Cover a gate valve's chamber and carry its stem nut. Datum: gasket face, z up on the stem axis.
- Body: gasket 98 x 90 mm, register 89 mm, 2 mm deep, below 0.9 mm of gasket. M10 x 45 bolts at x = ±41, y = ±43, heads at z = -15.9.
- Raised gate: round discs of 66 mm, reaches z = 8.1, 40 mm thick along x.
- Stem: 18 mm. Its 45° cone must stop at z = 11 on a 21.5 mm edge.
- Packing: 26 mm outside, z = 23 to 37. Gland nose 25.8 mm; its flange is 41 mm wide in y. M10 T-head bolts at x = ±27.5 have 10 mm square necks.
- Stem nut: 31.9 mm journal, 40 mm collar bearing upward at z = 113, washer at z = 130. It is 50.5 mm long and enters from below.

Test pressure 15 bar; nut thrust 4 kN. One core, no chills; 6,000 a year.

Cover, stuffing box and yoke in one grey iron casting let the box and the nut's bearing be bored on one axis, so the stem runs true in its packing. It is sand cast, parted along the yoke's ribs, with a single core for the dome.

A 100 mm land stands 2 mm proud, so only the gasket is clamped; an 88.8 mm spigot centres it. The hollow narrows from 72 mm to 46 mm at the roof, clear of the raised gate, and the back seat is cut in that roof.

Two legs stand at y = 22 to 29, each 29 mm wide and ribbed outside. At 4 kN they carry roughly 10 MPa in tension, before any bending. The 44 mm window between them passes the gland, and its 70 mm of height passes the stem nut. Lugs along x have open slots, 11.7 mm wide at the bolts, which take the gland bolts from the side and stop their square necks turning. The boss is 17 mm high with a 32 mm bore.

The part in CadQuery (millimetres):

```python
"""Bonnet."""

import math
import cadquery as cq

DRAFT = 1
FILLET = 3
EDGE = 1.5
CHAMFER = 0.5
PLAY = 0.1  # running fits, on the diameter
WALL = 6
TOP_X = 107
TOP_Y = 110
TOP_CORNER = 11
LAND_D, LAND_H = 100, 2
REGISTER_D = 89
BOLT_HOLE = 11
BOLT_X = 41
BOLT_Y = 43
CORNERS = [(1, 1), (-1, 1), (-1, -1), (1, -1)]
BOLTS = [(i * BOLT_X, j * BOLT_Y) for i, j in CORNERS]
TEE_H = 7
SPOT_D = 20
SPOT_DEPTH = 1.5
SPIGOT_D, SPIGOT_H = REGISTER_D - 2 * PLAY, 2.3
PLATE_TOP = 15
DOME_X, DOME_Y, DOME_CROWN, DOME_CORNER, DOME_TOP, DOME_ROUND, DOME_FILLET = 29, 38, 7, 15, 24.5, 13, 6
BOX_NECK_D, BOX_FILLET = 38, 2.5
LUG_X, LUG_Y, LUG_Z, LUG_TOP, LUG_CORNER, SLOT_W, SLOT_X = 35, 17, 30, 42.5, 4, 11, 19.5
LUG_SEAT_X, LUG_SEAT_Z = 21.5, LUG_Z + 1  # milled seat for a gland bolt's head
LEG_W, LEG_IN, LEG_OUT, LEG_TOP, LEG_BEND, WINDOW_CORNER = 29, 22, 29, 125, 12, 4
RIB_T, RIB_FOOT_Y, RIB_HEAD_Y, RIB_KNEE = 6, 39, 34, 41
BOSS_D, BOSS_Z, BOSS_TOP, BOSS_PAD_D, BOSS_PAD_H = 50, 113, 130, 40, 1.5
BOX_D, BOX_FLOOR, BOX_LEAD, STEM_HOLE, BACK_SEAT_D = 26, 23, 1, 19, 21.5
HOLLOW_D, HOLLOW_TOP_D, ROOF = 72, 46, 11
JOURNAL_D = 32


def rounded(width, height, radius):
    """A rectangle with round corners."""
    return cq.Sketch().rect(width, height).vertices().fillet(radius)


def blend(part, other, radius, where=lambda p: True):
    """Two parts fused, with a fillet along the edges where their skins meet."""
    skins = part.shells().vals() + other.shells().vals()

    def is_joint(edge):
        middle = edge.positionAt(0.5)
        point = cq.Vertex.makeVertex(*middle.toTuple())
        return where(middle) and all(skin.distance(point) < 0.01 for skin in skins)

    return part.union(other).edges().filter(is_joint).fillet(radius)


def cast_plate(width, z0, z1, reach, corner):
    """Half a plate with round corners and edges, drafted away from an upright parting plane."""
    return (
        cq.Workplane("YZ", origin=(0, 0, (z0 + z1) / 2))
        .rect(width, z1 - z0)
        .extrude(reach, taper=DRAFT)
        .faces(">X").edges("|Z").fillet(corner)
        .faces(">Z or <Z").edges().filter(lambda e: e.Center().x > 1).fillet(EDGE)
    )


def raised_face(diameter, height):
    """A raised face on z = 0, blending upward into its flange."""
    return (
        cq.Workplane("XZ")
        .moveTo(0, 0)
        .lineTo(diameter / 2, 0)
        .lineTo(diameter / 2, height + EDGE - FILLET)
        .tangentArcPoint((FILLET, FILLET))
        .lineTo(diameter / 2 + FILLET + PLAY, height + EDGE)
        .lineTo(diameter / 2 + FILLET + PLAY, height + EDGE + FILLET)
        .lineTo(0, height + EDGE + FILLET)
        .close()
        .revolve(360, (0, 0, 0), (0, 1, 0))
    )


def bonnet_outside():
    """The bonnet's cast skin, parted along the yoke's ribs."""
    half_space = cq.Workplane("YZ").rect(2 * TOP_X, 2 * TOP_Y).extrude(TOP_X)

    foot = (
        cq.Sketch()
        .arc((DOME_X, DOME_Y - DOME_CROWN), (0, DOME_Y), (-DOME_X, DOME_Y - DOME_CROWN))
        .segment((-DOME_X, DOME_CROWN - DOME_Y))
        .arc((0, -DOME_Y), (DOME_X, DOME_CROWN - DOME_Y))
        .close()
        .assemble()
        .vertices()
        .fillet(DOME_CORNER)
    )
    dome = (
        cq.Workplane("XY", origin=(0, 0, LAND_H + EDGE))
        .placeSketch(foot)
        .extrude(DOME_TOP - LAND_H - EDGE)
        .faces(">Z").edges().fillet(DOME_ROUND)
        .rotate((0, 0, 0), (0, 1, 0), DRAFT)
    )
    neck = (
        cq.Workplane("XY", origin=(0, 0, PLATE_TOP))
        .circle(BOX_NECK_D / 2)
        .extrude(LUG_TOP - FILLET - PLATE_TOP)
    )
    dome = blend(dome, neck, BOX_FILLET).intersect(half_space)

    half = [(RIB_FOOT_Y, PLATE_TOP - WALL), (RIB_FOOT_Y, RIB_KNEE), (RIB_HEAD_Y, BOSS_TOP - CHAMFER)]
    rib = (
        cq.Sketch()
        .polygon([*half, *[(-y, z) for y, z in reversed(half)], half[0]])
        .vertices("not <Y")
        .fillet(LEG_BEND)
    )
    window = (
        cq.Workplane("YZ", origin=(0, 0, (LUG_TOP + BOSS_Z + WALL) / 2 - 1))
        .placeSketch(rounded(2 * LEG_IN, BOSS_Z + WALL - LUG_TOP, WINDOW_CORNER))
        .extrude(LEG_W, taper=-2 * DRAFT)
    )
    yoke = (
        cq.Workplane("YZ", origin=(0, 0, (LUG_Z + 1 + LEG_TOP) / 2))
        .placeSketch(rounded(2 * LEG_OUT, LEG_TOP - LUG_Z - 1, LEG_BEND))
        .extrude(LEG_W / 2, taper=DRAFT)
        .union(cq.Workplane("YZ").placeSketch(rib).extrude(RIB_T / 2))
        .edges().filter(lambda e: abs(e.Center().x - RIB_T / 2) < 0.01).fillet(RIB_T / 3)
        .cut(window)
        .faces(">X").edges().fillet(EDGE)
    )

    outside = cast_plate(TOP_Y, LAND_H, PLATE_TOP, TOP_X / 2, TOP_CORNER)
    outside = blend(outside, dome, DOME_FILLET, lambda p: p.x > 1)
    # the ribs' feet blend into the dome
    rib_feet = (
        cq.Workplane("XY", origin=(0, 0, PLATE_TOP - WALL))
        .placeSketch(rounded(RIB_T, 2 * RIB_FOOT_Y, RIB_T / 3))
        .extrude(LUG_Z + 2 * WALL - PLATE_TOP)
        .intersect(half_space)
    )
    outside = blend(outside, rib_feet, RIB_T / 3, lambda p: p.x > PLAY and p.z < LUG_Z + WALL - 1)

    slot_out = (SLOT_W + 1) / 2
    slot_in = slot_out - LUG_Y * math.tan(math.radians(DRAFT))
    slot = (
        cq.Workplane("XY", origin=(SLOT_X, 0, LUG_Z))
        .polyline([(0, -slot_in), (LUG_Y, -slot_out), (LUG_Y, slot_out), (0, slot_in)])
        .close()
        .extrude(LUG_TOP - LUG_Z)
        .edges("|Z and <X")
        .fillet(SLOT_W / 2 - CHAMFER)
    )
    boss = (
        cq.Sketch()
        .polygon([(0, BOSS_Z), (BOSS_PAD_D / 2, BOSS_Z), (BOSS_PAD_D / 2, BOSS_Z + BOSS_PAD_H),
                  (BOSS_D / 2, BOSS_Z + FILLET), (BOSS_D / 2, BOSS_TOP), (0, BOSS_TOP), (0, BOSS_Z)])
        .vertices(">X")
        .fillet(EDGE)
    )
    return (
        outside
        .union(cast_plate(2 * LUG_Y, LUG_Z, LUG_TOP, LUG_X, LUG_CORNER).add(yoke))
        .cut(slot)
        .mirror("YZ", union=True)
        .union(cq.Workplane("XZ").placeSketch(boss).revolve(360, (0, 0, 0), (0, 1, 0)))
        .union(raised_face(LAND_D, LAND_H))
    )


spigot = (
    cq.Workplane("XY")
    .circle(SPIGOT_D / 2)
    .extrude(-SPIGOT_H)
    .faces("<Z").edges().chamfer(CHAMFER)
)

# room for the raised gate, back seat, stem hole, stuffing box and the stem nut's bearing
bore = (
    cq.Workplane("XZ")
    .polyline([(0, -SPIGOT_H), (HOLLOW_D / 2, -SPIGOT_H), (HOLLOW_TOP_D / 2, ROOF), (BACK_SEAT_D / 2, ROOF),
               (STEM_HOLE / 2, ROOF + (BACK_SEAT_D - STEM_HOLE) / 2), (STEM_HOLE / 2, BOX_FLOOR), (BOX_D / 2, BOX_FLOOR),
               (BOX_D / 2, LUG_TOP - BOX_LEAD), (JOURNAL_D / 2, LUG_TOP - BOX_LEAD + (JOURNAL_D - BOX_D) / 2),
               (JOURNAL_D / 2, BOSS_TOP), (0, BOSS_TOP)])
    .close()
    .revolve(360, (0, 0, 0), (0, 1, 0))
)

lug_seats = (
    cq.Workplane("XY", origin=(0, 0, LUG_SEAT_Z - TEE_H))
    .polarArray(LUG_SEAT_X, 0, 360, 2)
    .box(LUG_X, 2 * LEG_OUT, TEE_H, centered=(False, True, False))
)

bonnet = (
    bonnet_outside()
    .union(spigot)
    .cut(bore)
    .copyWorkplane(cq.Workplane("XY", origin=(0, 0, PLATE_TOP)))
    .pushPoints(BOLTS)
    .cboreHole(BOLT_HOLE, SPOT_D, SPOT_DEPTH, PLATE_TOP)
    .cut(lug_seats)
)

result = bonnet
```
